Inside a vacuum pump, a cold cap over the hot jets gives its heat to a bar. This part takes that heat through the vessel wall to the cooling water.

- Datum: the part's vacuum face, flush with the vessel's 400 mm bore. The wall is 3 mm thick, and the part must seal in it.
- Inside, the bar's foot (104 high, 20 wide) bears on the face. Two M8 screws, 90 mm apart and centred, enter it by 12.4 mm.
- Outside, three turns of 10 mm copper water tube pass across it, 30 mm apart, on a radius of 208 mm from the vessel's axis. They climb 30 mm a turn.
- Heat: 50 W, with as little temperature drop as possible.
- A cover lies 26 mm behind the face; a flange lies 69.75 mm above the part's centre.
- No leak path along the screws.
- 200 a year.

Copper, because the part exists to conduct. It is a block of 106 × 30 × 21.5 mm, milled from flat bar, tall enough to back the whole foot of the bar.

Three slots from behind take the water tube, so it is wrapped on three sides instead of touching along a line. They are 10.8 mm wide: the tube climbs 0.7 mm across the block's width. Their floors lie 2.4 mm behind the vacuum face. The curved tube comes to 2.45 mm from that face at the block's edges, so it just fits, with little copper between water and bar.

The M8 threads sit 45 mm above and below centre, outside the slots. They are 14.5 mm deep in 17 mm holes, which leaves 4.5 mm of solid copper behind, so no screw opens a way to the air. The block's four corners have a radius of 4 mm, so the window in the wall can be milled and the braze runs round without a break.

CAD program (CadQuery, mm):

```python
"""Cap boss, drawn lying down: its height runs along X, its vacuum face is at z = 0, and the air side is below."""

import cadquery as cq

COIL_PITCH = 30
CAP_BOSS = (106, 30, 21.5)
CAP_CORNER = 4
CAP_SLOTS, CAP_SLOT_W, CAP_WEB, CAP_THREAD, CAP_DRILL = 3, 10.8, 2.4, 14.5, 17
BAR_HOLES = [way * CAP_SLOTS * COIL_PITCH / 2 for way in (-1, 1)]

boss = (
    cq.Workplane("XY")
    .rect(*CAP_BOSS[:2])
    .extrude(-CAP_BOSS[2])
    .edges("|Z")
    .fillet(CAP_CORNER)
)

slots = (
    cq.Workplane("XY", origin=(0, 0, -CAP_WEB))
    .rarray(COIL_PITCH, 1, CAP_SLOTS, 1)
    .rect(CAP_SLOT_W, CAP_BOSS[1])
    .extrude(-CAP_BOSS[2])
)

result = (
    boss.cut(slots)
    .faces(">Z")
    .workplane(origin=(0, 0, 0))
    .pushPoints([(x, 0) for x in BAR_HOLES])
    .hole(8, CAP_THREAD)
    .faces(">Z")
    .workplane(origin=(0, 0, 0))
    .pushPoints([(x, 0) for x in BAR_HOLES])
    .hole(6.8, CAP_DRILL)
)
```
